Background: one of two upright walls that carry the magnets of a linear motor and return their flux. Heights are from the machine bed, lengths from mid-track.

- Foot: bears on a 12.7 mm high, 1,350 mm long spacer, whose face is 16.7 mm from the slot's middle. The wall's outer face must be 25.4 mm from it, to suit the machine.
- Magnets: 45 blocks, 27 mm long and 54 mm high, at 30 mm pitch, tops 85 mm up, bonded on the inner face. Half a block sends 13.5 mm of flux at about 1 T along the wall.
- Pull: 255 N inward on each block. The top may move 0.1 mm.
- Foot screws: 23 M6 × 16 button heads, 10.5 mm wide and 3.3 mm high, at 60 mm pitch, 6.4 mm up, sunk below the face.
- Machine screws: M6 socket heads at ±90 mm, then every 120 mm to ±570 mm, same height, also sunk.
- Dowels: 6 mm, standing 3.2 mm out of the spacer at ±510 mm, 6.4 mm up.
- Nothing above 88 mm. Indoor use, 300 a year.

The two given faces leave 8.7 mm of thickness, so the question is whether that is enough. Flux comes to 13.5/8.7 = 1.6 T, which mild steel carries. As a cantilever from the spacer's top edge, the plate bends about 0.05 mm at its top, half the allowance.

It is sawn from flat bar, milled, ground on both faces for the magnets and the spacer, and nickel plated. At 86.6 mm high it stands 1.6 mm above the magnets.

Counterbores of 11 × 3.7 mm sink the foot screws by 0.4 mm and leave 5 mm of steel under each head. The machine screws' counterbores are 8 mm deep. Only 0.7 mm remains there, but the spacer backs it.

One dowel enters a 6.02 mm round hole. The other enters a slot 6.06 mm wide with 1 mm of extra length, so an error of up to 0.5 mm in the 1,020 mm span can't jam the joint.

The part in CadQuery (millimetres):

```python
"""Front plate. Its inner face lies on x = 0, 16.7 mm from the slot's middle, and its outer face looks toward -x."""

import math
import cadquery as cq

POLE_PITCH, POLES = 30, 45
TRACK_L, TRACK_H = POLES * POLE_PITCH, 86.6
PLATE_T, PLATE_EDGE = 8.7, 0.3
HOLE_LINE = 6.4
SCREW_PITCH = 60
SCREWS = 23
SCREW_SEAT = 3.7
MOUNT_FIRST, MOUNT_PITCH, MOUNTS_A_HALF, MOUNT_SEAT = 90, 120, 5, 8
DOWEL_SPAN = 1020
DOWEL_SLIP = 6.02
DOWEL_PILOT = 5.8
DOWEL_SEAT = 4
DOWEL_DRILLED = 5
DOWEL_SLOT_W, DOWEL_FLOAT = 6.06, 1  # the far dowel stands in a slot, which takes up the error of the span
M6_CLEAR = 6.6
M6_SEAT_D = 11
LEAD_IN, DRILL_POINT = 0.3, 140


def row(count, pitch):
    """Evenly spaced places, centred on zero."""
    return [(k - (count - 1) / 2) * pitch for k in range(count)]


SCREW_YS = row(SCREWS, SCREW_PITCH)
MOUNT_YS = sorted(way * (MOUNT_FIRST + k * MOUNT_PITCH) for way in (-1, 1) for k in range(MOUNTS_A_HALF))
DOWEL_YS = row(2, DOWEL_SPAN)


def point_height(d):
    return d / 2 / math.tan(math.radians(DRILL_POINT / 2))


outer = cq.Workplane(cq.Plane(origin=(-PLATE_T, 0, HOLE_LINE), xDir=(0, 1, 0), normal=(-1, 0, 0)))
far = cq.Workplane("YZ", origin=(0, DOWEL_YS[1], HOLE_LINE))

dowel_hole = (
    cq.Workplane("XY")
    .polyline([
        (0, 0),
        (0, DOWEL_SLIP / 2 + LEAD_IN),
        (-LEAD_IN, DOWEL_SLIP / 2),
        (-DOWEL_SEAT, DOWEL_SLIP / 2),
        (-DOWEL_SEAT, DOWEL_PILOT / 2),
        (-DOWEL_DRILLED, DOWEL_PILOT / 2),
        (-DOWEL_DRILLED - point_height(DOWEL_PILOT), 0),
    ])
    .close()
    .revolve(360, (0, 0, 0), (1, 0, 0))
)

plate = (
    cq.Workplane("XY")
    .box(PLATE_T, TRACK_L, TRACK_H, centered=(True, True, False))
    .translate((-PLATE_T / 2, 0, 0))
    .edges("not (|X or (>X and <Z))")
    .chamfer(PLATE_EDGE)
    .copyWorkplane(outer)
    .pushPoints([(y, 0) for y in SCREW_YS])
    .cboreHole(M6_CLEAR, M6_SEAT_D, SCREW_SEAT)
    .copyWorkplane(outer)
    .pushPoints([(y, 0) for y in MOUNT_YS])
    .cboreHole(M6_CLEAR, M6_SEAT_D, MOUNT_SEAT)
)
for y in DOWEL_YS:
    plate = plate.cut(dowel_hole.translate((0, y, HOLE_LINE)))

result = (
    plate
    .copyWorkplane(far)
    .slot2D(DOWEL_FLOAT + DOWEL_SLOT_W, DOWEL_SLOT_W)
    .cutBlind(-DOWEL_SEAT)
    .copyWorkplane(far)
    .slot2D(DOWEL_FLOAT + DOWEL_SLOT_W + 2 * LEAD_IN, DOWEL_SLOT_W + 2 * LEAD_IN)
    .cutBlind(-LEAD_IN, taper=45)
)
```
